- Closes the front end of an underwater vehicle's dry tube and carries its electrical and pressure fittings.
- Datum: the tube's axis and its end face.
- Tube: 100 mm outside, bored to 97 mm for 20 mm, with a lead-in of 0.8 x 2.4 mm.
- Frame ring on the outer face: 83 mm bore, four M3 screws on a 45.5 mm radius at 45°.
- A zinc anode on the frame protects the cap too, through bare metal where the cap meets the ring and the tube's end.
- Six fittings, put in from outside: five M10 with 16 mm heads and one M8 with a 14 mm head. Each seals with an O-ring on the face and is tightened with a socket spanner. Threads are 15 mm long.
- Inner leads need room to bend behind the fittings.
- Load: 3 bar outside, 2.2 kN on the whole cap; 0.1 bar inside at most.
- Must come off for repairs. Fresh and sea water.
- 20 a year.

Everything that seals here is round or flat, so the cap is turned from 6061, with spigot, grooves and pocket in one chucking. The ports are then milled and the cap is anodised, all but the faces under the frame ring and against the tube's end: these are masked and stay bare, to join the cap to the anode.

A 7 mm flange rests on the tube's end and takes the 2.2 kN. The 96.9 mm spigot has two O-rings of 2.5 mm cord, so one still seals if the other is nicked. Their grooves are 93 mm across, which leaves 2 mm for the cord and squeezes it by a fifth.

The end plate is 12 mm thick. Pressure bends it to only 1.24 x 0.3 x (43/12)² = 5 MPa, and the thickness gives the fittings their thread. Behind it an 86 mm pocket saves weight and gives the leads room. The ports stand at least 25 mm apart for the spanner, and every head stays inside the ring's 83 mm bore. The M3 holes end 7 mm deep, short of the first groove.

The part in build123d (millimetres):

```python
"""Front cap. z = 0 is its outer face, and z points into the tube, whose end face is at z = 7; y is up."""

import math
from build123d import *

SPIGOT_PLAY = 0.05
BIG_CORD = 2.5
SQUEEZE = 0.2
TUBE_D = 100
TUBE_SEAT_D = 97
CAP_FLANGE_T, CAP_PLATE_T, CAP_H, CAP_POCKET_D, CAP_GROOVES = 7, 12, 25, 86, (12.5, 19)
COAX, PORT_D = 8, 10  # threads of the coaxial fittings, and of all others
FRONT_PORTS = {"antenna": (0, 33, COAX), "key": (24, -14, PORT_D), "compass": (0, 0, PORT_D), "charge": (23, 23, PORT_D), "depth": (-24, -14, PORT_D), "relief": (0, -28, PORT_D)}
FRAME_SCREW_R = 45.5
PITCH = {2.5: 0.45, 3: 0.5, 4: 0.7, 5: 0.8, 6: 1, 8: 1.25, 10: 1.5}
DOWN = (Align.CENTER, Align.CENTER, Align.MAX)


def circle_of(radius, count, first):
    return [(radius * math.cos(a), radius * math.sin(a)) for a in (math.radians(first + 360 * k / count) for k in range(count))]


def hole(d, depth):
    """A hole down from each of the current locations."""
    Cylinder(d / 2, depth, align=DOWN, mode=Mode.SUBTRACT)


def tapped(d, depth):
    """A blind thread, drilled two pitches deeper."""
    hole(d, depth)
    hole(d - PITCH[d], depth + 2 * PITCH[d])


def stepped(start, *steps, edge=0.4, ends=None, bore=False):
    """A turned contour as (radius, z), from steps (diameter, to z), with each outer corner chamfered. ends: (radial, axial) chamfer at both ends."""
    way, points = 1 if bore else -1, []
    for k, (d, end) in enumerate(steps):
        for z, other, inward in ((start, k - 1, 1), (end, k + 1, -1)):
            last = not 0 <= other < len(steps)
            across, length = ends[inward < 0] if last and ends else (edge, edge)
            across = across if last else min(across, way * (steps[other][0] - d) / 2)
            points += [(d / 2 + way * across, z), (d / 2, z + inward * length)][::inward] if across > 0 else [(d / 2, z)]
        start = end
    return list(dict.fromkeys((round(r, 4), round(z, 4)) for r, z in points))


def turned(outside, bore=None):
    """The half section between two contours, to revolve about Z."""
    with BuildSketch(Plane.XZ) as half:
        Polygon(*(bore or [(0, outside[0][1]), (0, outside[-1][1])])[::-1], *outside, align=None)
    return half.sketch


def gland(bore_d, z, cord):
    """An O-ring's groove in a spigot for that bore: diameter of its floor, from z, to z."""
    half = round(cord * 2 / 3, 2)
    return bore_d - 2 * cord * (1 - SQUEEZE), z - half, z + half


def groove(floor_d, z0, z1):
    return turned([(floor_d / 2 + 3, z0), (floor_d / 2 + 3, z1)], [(floor_d / 2, z0), (floor_d / 2, z1)])


SQUARE, LEAD_IN, BROKEN = (0, 0), (0.5, 1.4), (0.4, 0.4)
CAP_OUT = stepped(0, (TUBE_D, CAP_FLANGE_T), (TUBE_SEAT_D - 2 * SPIGOT_PLAY, CAP_H), ends=(BROKEN, LEAD_IN))
CAP_GLANDS = [gland(TUBE_SEAT_D, z, BIG_CORD) for z in CAP_GROOVES]
FRONT_BORE = [(0, 0), (0, CAP_PLATE_T), *stepped(CAP_PLATE_T, (CAP_POCKET_D, CAP_H), ends=(SQUARE, BROKEN), bore=True)]
FRAME_SCREWS = circle_of(FRAME_SCREW_R, 4, 45)
FRAME_THREAD = 6
FRONT_HOLES = [(-y, z, d) for y, z, d in FRONT_PORTS.values()]  # FRONT_PORTS has the vehicle's y, to port, and z, up; the part's x is to starboard, as its z points aft
OUTER_FACE = Plane((0, 0, 0), x_dir=(-1, 0, 0), z_dir=(0, 0, -1))
bore = FRONT_BORE
ports = FRONT_HOLES

with BuildPart() as p:
    revolve(turned(CAP_OUT, bore), Axis.Z)
    for seat in CAP_GLANDS:
        revolve(groove(*seat), Axis.Z, mode=Mode.SUBTRACT)
    for x, y, d in ports:
        with Locations((x, y, CAP_PLATE_T)):
            hole(d, CAP_PLATE_T)
    with Locations(OUTER_FACE), Locations(*FRAME_SCREWS):
        tapped(3, FRAME_THREAD)

result = p.part
```
